This is the long middle of the main beam in a 142 kg balancing arm. Distances run along the beam from the elbow pin.

- At 175 mm it meets the elbow eye, 64 mm high, which gets a spigot to suit whatever bore is chosen.
- From 925 mm on, it lies between two side cheeks whose inner faces are 50 mm apart. It must end before 1,445 mm, where the lift pivot's boss begins.
- Each lift puts 1,393 N across the beam at the elbow pin, and up to 20 kN of pull along it when the arm is folded; 1.5 million lifts.
- A 9.5 mm tube bundle and an 8 mm hose run along inside, and leave through the far side in 14 mm grommets at 225 and 255 mm, 7 mm either side of the centreline.
- Indoors, painted. 100 a year.

Bending is worst where the cheeks begin: 1,393 N x 925 mm = 1.29 kN·m, at a weld, 1.5 million times. The cheeks fix the width at 50 mm and the eye limits the height, so I take a 60 x 50 mm hollow section and put the strength into an 8 mm wall. With its rounded corners the section modulus is about 19,100 mm³, which gives 67 MPa. The pull adds up to 20 kN / 1,390 mm² = 14 MPa. A 5 mm wall would give at least 80 and 20.

At 1.5 million lifts the end of a long welded-on plate bears about 62 MPa as welded, which is too little here. So the weld toes where the cheeks begin must be ground smooth, which raises that by some 30%, to 80. Bending and pull together are worst just before the arm is fully folded, when the beam slopes 11° and the pull is 18 kN: 66 + 13 = 79 MPa. That leaves almost nothing over, so these welds are checked for cracks at every service.

Hollow section also leaves a 44 x 34 mm way for bundle and hose, which an I-beam wouldn't protect.

60 x 50 x 8 mm is not a stock size, so the tube is drawn to order: 122 m a year, about 1.3 t. It is sawn to 1,220 mm, so it ends 1,395 mm from the elbow pin, well inside the cheeks and clear of the boss. The two 14 mm holes go through the far wall only, close to half height, where bending stress is low. S355 welds well to eye and cheeks.

The part in CadQuery (millimetres):

```python
"""Main tube. x = 0 is its end at the elbow eye, 175 from the elbow pin; its height lies along y, and its far side faces -z."""

import cadquery as cq

RATIO = 8
BEAM_STEP = 210  # lift pivot to the beam's next pin, away from the elbow
TOP_LEN = RATIO * BEAM_STEP
MAIN_LEN = TOP_LEN - BEAM_STEP
TUBE = 50
MAIN_H, MAIN_WALL, MAIN_R = 60, 8, 12  # 67 MPa of bending a lift where the cheeks begin; the weld toes there are ground
MAIN_START, MAIN_EYE_LEN = 75, 175
MAIN_TUBE_LEN = MAIN_LEN - MAIN_START - MAIN_EYE_LEN
BUNDLE_HOLE, BUNDLE_OUT = 14, [(225, -7), (255, 7)]  # where sheath and tool hose leave the main tube's far wall, from the elbow pin


def hollow_section(height, width, wall, r, length):
    """Along x, from 0."""
    outer = cq.Workplane("YZ").rect(height, width).extrude(length).edges("|X").fillet(r)
    inner = (
        cq.Workplane("YZ")
        .rect(height - 2 * wall, width - 2 * wall)
        .extrude(length)
        .edges("|X")
        .fillet(r - wall)
    )
    return outer.cut(inner)


MAIN_SECTION = (MAIN_H, TUBE, MAIN_WALL, MAIN_R)

bundle_holes = (
    cq.Workplane("XY", origin=(-MAIN_EYE_LEN, 0, -TUBE / 2))
    .pushPoints(BUNDLE_OUT)
    .circle(BUNDLE_HOLE / 2)
    .extrude(MAIN_WALL + 1)
)
tube = hollow_section(*MAIN_SECTION, MAIN_TUBE_LEN).cut(bundle_holes)

result = tube
```
